Design the shelf that carries 16 tablets in a charging cart; 3,000 are needed a year. The tablets load it with 160 N, and a charging rail of about 1 kg hangs beneath.

Measure x from the left wall and y from the cart's front. The right wall is at x = 485 and the back panel at y = 373.8. The right wall's rear edge turns in by 15 mm. Both walls have 3.2 mm holes at y = 80 and 345, 9 mm below the shelf's top face, to pin it for welding. Keep the first 48 mm of depth free for plugs.

Seventeen dividers, 2.5 mm thick, stand at 25 mm pitch from x = 36.2. Each has two hooks with necks at y = 90 to 102 and 212 to 232. Their toes reach 6 mm rearward under the shelf, 1.5 mm below its top face. A catch drops in at y = 310 to 316. All must also fit 48 mm further back.

The rail hangs on M4 threads at (15.2, 87), (37.2, 169), (227.2, 169), (417.2, 169) and (439.2, 61.4). Its front is at y = 50, with sockets that start 10.8 mm below the shelf's top face and must stay open.

The hooks leave 1.5 mm for the sheet, so I use 1.2 mm DC01, which leaves room for powder coat. The slots are turret punched and the four edges folded down.

Each hook slot is as long as neck and toe plus 2 mm: 20 and 28 mm. The hook drops through, then slides back under the sheet. The catch gets an 8 mm slot. All are 3 mm wide. With both settings that makes 102 slots.

The folded edges carry the load. With 10 N for the rail, 8 N for the dividers and 16 N for the shelf itself, that is 194 N. As a beam between the walls, the shelf sees 194 x 485 / 8 = 11.8 N·m. Through a row of slots that gives about 110 MPa, below the 140 MPa at which DC01 may start to yield.

Side and rear flanges are 15 mm deep for spot welding, the front lip 10 mm, so that it ends above the rail's sockets. Lip and rear flange stop 16 mm short of the right wall; at the rear this clears its turned-in edge. Five 4 mm holes take pressed-in studs for the rail.

The part in FreeCAD (millimetres):

```python
"""Shelf. x runs from the cart's left side, so the left wall's face is at x = 73.8; y runs from the cart's front, z from the shelf's top face."""

import math

import FreeCAD as App
import Part
from FreeCAD import Vector

T, BEND_R = 1.2, 1.2
NOTCH = 4  # corner relief, past the bend
LAP = 15  # flanges that are spot welded
STUD_D = 4
WIDTH = 560
DEPTH = 375
POST_X = 75
BAY_X = POST_X - 2 * T  # the left wall's far face
SHELF_Y, SHELF_LIP = 48, 10  # set back by the room that a plug needs behind the door
PILOT_D, PILOT_Y, PILOT_DROP = 3.2, (80, 345), 9  # holes that pin a shelf to its walls for welding
SLOTS, PITCH = 16, 25
DIVIDER_X, DIVIDER_Y = 110, 82
SETBACK = 48
HOOKS = ((20, 12), (150, 20))
HOOK_TOE = 6
CATCH_Y = 228
CATCH_PLAY = 0.3
SLOT_W, CATCH_SLOT = 3, 8
RAIL_X = 98
RAIL_L = 406
RAIL_Y = SHELF_Y + 2
RAIL_D = 110
EAR_Y = (RAIL_Y + 37, RAIL_Y + BEND_R + T + 9)
EAR_STUD = 9
RAIL_STUDS = [(RAIL_X - EAR_STUD, EAR_Y[0]), *[(RAIL_X + RAIL_L / 2 + dx, RAIL_Y + RAIL_D + EAR_STUD) for dx in (-190, 0, 190)], (RAIL_X + RAIL_L + EAR_STUD, EAR_Y[1])]


def folded(origin, across, start, end, start_lip, end_lip, t=T, r=BEND_R):
    """The section of a folded sheet, with its top at 0 and a flange down at each end."""
    bend = r + t

    def at(u, z):
        return origin + across * u + Vector(0, 0, z)

    def line(a, b):
        return Part.makeLine(at(*a), at(*b))

    def arc(a, b, middle, radius, side):
        d = radius * math.sqrt(0.5)
        return Part.Arc(at(*a), at(middle + side * d, d - bend), at(*b)).toShape()

    edges = [
        line((start, -start_lip), (start, -bend)),
        arc((start, -bend), (start + bend, 0), start + bend, bend, -1),
        line((start + bend, 0), (end - bend, 0)),
        arc((end - bend, 0), (end, -bend), end - bend, bend, 1),
        line((end, -bend), (end, -end_lip)),
        line((end, -end_lip), (end - t, -end_lip)),
        line((end - t, -end_lip), (end - t, -bend)),
        arc((end - t, -bend), (end - bend, -t), end - bend, r, 1),
        line((end - bend, -t), (start + bend, -t)),
        arc((start + bend, -t), (start + t, -bend), start + bend, r, -1),
        line((start + t, -bend), (start + t, -start_lip)),
        line((start + t, -start_lip), (start, -start_lip)),
    ]
    return Part.Face(Part.Wire(edges))


def divider_slots():
    """A shelf's slots, as their length and their middles: two for each divider's hooks and one for its catch, in both settings."""
    rows = [(neck + HOOK_TOE + 2, y - (neck + HOOK_TOE + 2) / 2) for y, neck in HOOKS] + [(CATCH_SLOT, CATCH_Y - CATCH_PLAY + CATCH_SLOT / 2)]
    return [(length, [(DIVIDER_X + PITCH * i, DIVIDER_Y + y + back) for i in range(SLOTS + 1) for back in (0, SETBACK)]) for length, y in rows]


left, right, rear = BAY_X + T, WIDTH - T, DEPTH - T

sides = folded(Vector(0, SHELF_Y + NOTCH, 0), Vector(1, 0, 0), left, right, LAP, LAP).extrude(Vector(0, rear - SHELF_Y - 2 * NOTCH, 0))
ends = folded(Vector(left + NOTCH, 0, 0), Vector(0, 1, 0), SHELF_Y, rear, SHELF_LIP, LAP).extrude(Vector(right - left - LAP - NOTCH - 1, 0, 0))
shelf = sides.fuse(ends).removeSplitter()

pilots = [Part.makeCylinder(PILOT_D / 2, WIDTH, Vector(0, y, -PILOT_DROP), Vector(1, 0, 0)) for y in PILOT_Y]
shelf = shelf.cut(pilots)

for length, middles in divider_slots():
    shelf = shelf.cut([Part.makeBox(SLOT_W, length, T, Vector(x - SLOT_W / 2, y - length / 2, -T)) for x, y in middles])
shelf = shelf.cut([Part.makeCylinder(STUD_D / 2, T, Vector(x, y, -T)) for x, y in RAIL_STUDS])

result = shelf
Part.show(result)
```
